Each pod of a small quadcopter needs a part that keeps its motor and its rotor shaft parallel, 10.7 mm apart, so that fine gears of module 0.3 mesh. The rotor axis is the datum, with z = 0 on the body's seam. The motor, 8.5 mm across and 20 mm long, stands at x = -10.7 with its shaft down and its front face at z = -4.5; it runs warm and wants air. The 2 mm rotor shaft runs in two stock bushes, 4 mm outside and 3 mm long, and the gear's hub ends at z = -5.7 below them. The pod's cover offers a flat underside at z = 0.8 with screw points at (-5, ±7.6), and a tower above it with a 6.2 mm hole at z = 18. Beside the tower, a hood that is open below takes the motor; inside it is 10.8 mm wide at z = 0.8 and 10.6 mm at z = 8. Lift is 0.74 N, the tooth force about 1 N. Yearly need: 200,000.

If motor and bushes sat in different pieces, their tolerances would add up at the gears. One moulding therefore holds all three seats. I choose nylon, which keeps its strength on a warm motor better than ABS.

The bushes sit at the two ends of a slim tube, 20.7 mm apart between centres, as far as the gear below and the tower above allow. That keeps the shaft's tilt from play small. Each stands 0.2 mm proud, so the gear's hub runs on bronze.

The motor's sleeve is bored 8.45 mm for the 8.5 mm can and slit along its side, so it can give. Three crush ribs take up the mould's tolerance. It ends at z = 8 and leaves the upper 7.5 mm of the can in the air. A thin web ties sleeve and tube together.

Two ears, 1 mm thick, screw flat against the cover. The mould parts there, and the outside tapers 0.6 degrees both ways.

CAD program (OpenSCAD, mm):

```openscad
// Motor carrier. Holds motor and bushes at the gears' centre distance. The origin lies on the rotor axis.

$fn = 96;

WALL = 1.0;
ARM_SPLIT = 0.8;
LUG_AT = [-5, 7.6];
MODULE = 0.3;
PINION_TEETH = 11;
GEAR_TEETH = 60;
CENTRES = MODULE * (PINION_TEETH + GEAR_TEETH) / 2 + 0.05;  // opened for moulded gears
MOTOR_D = 8.5;
MOTOR_FACE = -4.5;
BUSH_D = 4;
BUSH_L = 3;
BUSH_PROUD = 0.2;
TUBE_D = 6.2;
low = -5.4;
high = 17.9;
SLEEVE_TOP = 8;
CRUSH = 0.09;  // how far a crush rib stands into its seat
eps = 0.01;

// A round post or hole of diameter d at z0, narrowing toward z1 by the taper.
module post(x, y, z0, z1, d, taper = 0) {
    height = abs(z1 - z0);
    translate([x, y, z0])
        mirror([0, 0, z1 < z0 ? 1 : 0])
            cylinder(h = height, r1 = d / 2, r2 = d / 2 - height * tan(taper));
}

// A blade along X from x0 to x1; its section is given upward as half width, z.
module blade(x0, x1, side) {
    n = len(side);
    translate([x0, 0, 0])
        rotate([90, 0, 90])
            linear_extrude(height = x1 - x0)
                polygon(concat(side, [for (i = [n - 1:-1:0]) [-side[i][0], side[i][1]]]));
}

// Ribs that stand into a round seat and keep it tight over the mould's tolerance; they fade out toward its mouth.
module crush_ribs(x, d, floor_z, mouth, count) {
    r = d / 2 - CRUSH + 0.4;
    root = floor_z + (mouth > floor_z ? -eps : eps);
    for (k = [0:count - 1])
        post(x + r * cos(360 * k / count), r * sin(360 * k / count), root, mouth, 0.8, 0.6);
}

// The motor's slit seat, and the bushes' seats with their lead-ins.
module carrier_bores() {
    seat = BUSH_L - BUSH_PROUD;
    r = BUSH_D / 2;
    can = MOTOR_D / 2 - 0.025;

    // sleeve
    translate([-CENTRES, 0, 0])
        rotate_extrude()
            polygon([
                [0, low - eps], [2.6, low - eps], [2.6, MOTOR_FACE], [can, MOTOR_FACE],
                [can, MOTOR_FACE + 4], [can + 0.09, SLEEVE_TOP - 0.3], [can + 0.25, SLEEVE_TOP],
                [can + 0.25, SLEEVE_TOP + eps], [0, SLEEVE_TOP + eps]
            ]);

    // slit; under the ears its blade shuts on the core, and leans more
    mouth = 1.1;
    neck = mouth - (SLEEVE_TOP - ARM_SPLIT) * tan(0.6);
    blade(-CENTRES - MOTOR_D, -CENTRES, [
        [neck - (ARM_SPLIT - MOTOR_FACE) * tan(3.5), MOTOR_FACE],
        [neck, ARM_SPLIT],
        [mouth, SLEEVE_TOP],
        [mouth, SLEEVE_TOP + eps]
    ]);

    // tube
    rotate_extrude()
        polygon([
            [0, low - eps], [r + 0.3, low - eps], [r + 0.3, low], [r, low + 0.3],
            [r, low + seat], [r - 0.3, low + seat], [r - 0.5, high - seat], [r, high - seat],
            [r, high - 0.3], [r + 0.3, high], [r + 0.3, high + eps], [0, high + eps]
        ]);
}

module body() {
    translate([LUG_AT[0], 0, ARM_SPLIT - WALL])
        linear_extrude(height = WALL)
            hull()
                for (y = [-LUG_AT[1], LUG_AT[1]])
                    translate([0, y]) circle(d = 4.4);

    for (ends = [[high, SLEEVE_TOP], [low, low]]) {
        post(0, 0, ARM_SPLIT, ends[0], TUBE_D + 0.1, 0.6);
        post(-CENTRES, 0, ARM_SPLIT, ends[1], MOTOR_D + 1.9, 0.6);
    }

    // web between sleeve and tube
    web_low = low + 0.5;
    web_high = SLEEVE_TOP - 1;
    blade(-CENTRES, 0, [
        [0.65 - (ARM_SPLIT - web_low) * tan(0.6), web_low],
        [0.65, ARM_SPLIT],
        [0.65 - (web_high - ARM_SPLIT) * tan(0.6), web_high]
    ]);
}

module carrier() {
    difference() {
        body();
        carrier_bores();
        for (y = [-LUG_AT[1], LUG_AT[1]])
            post(LUG_AT[0], y, ARM_SPLIT - WALL - 1, ARM_SPLIT + 1, 2 * 0.95);
    }
    crush_ribs(-CENTRES, MOTOR_D, MOTOR_FACE, SLEEVE_TOP - 2, 3);
    crush_ribs(0, BUSH_D + 0.02, low + BUSH_L - BUSH_PROUD, low + 0.4, 3);
    crush_ribs(0, BUSH_D + 0.02, high - BUSH_L + BUSH_PROUD, high - 0.4, 3);
}

carrier();
```
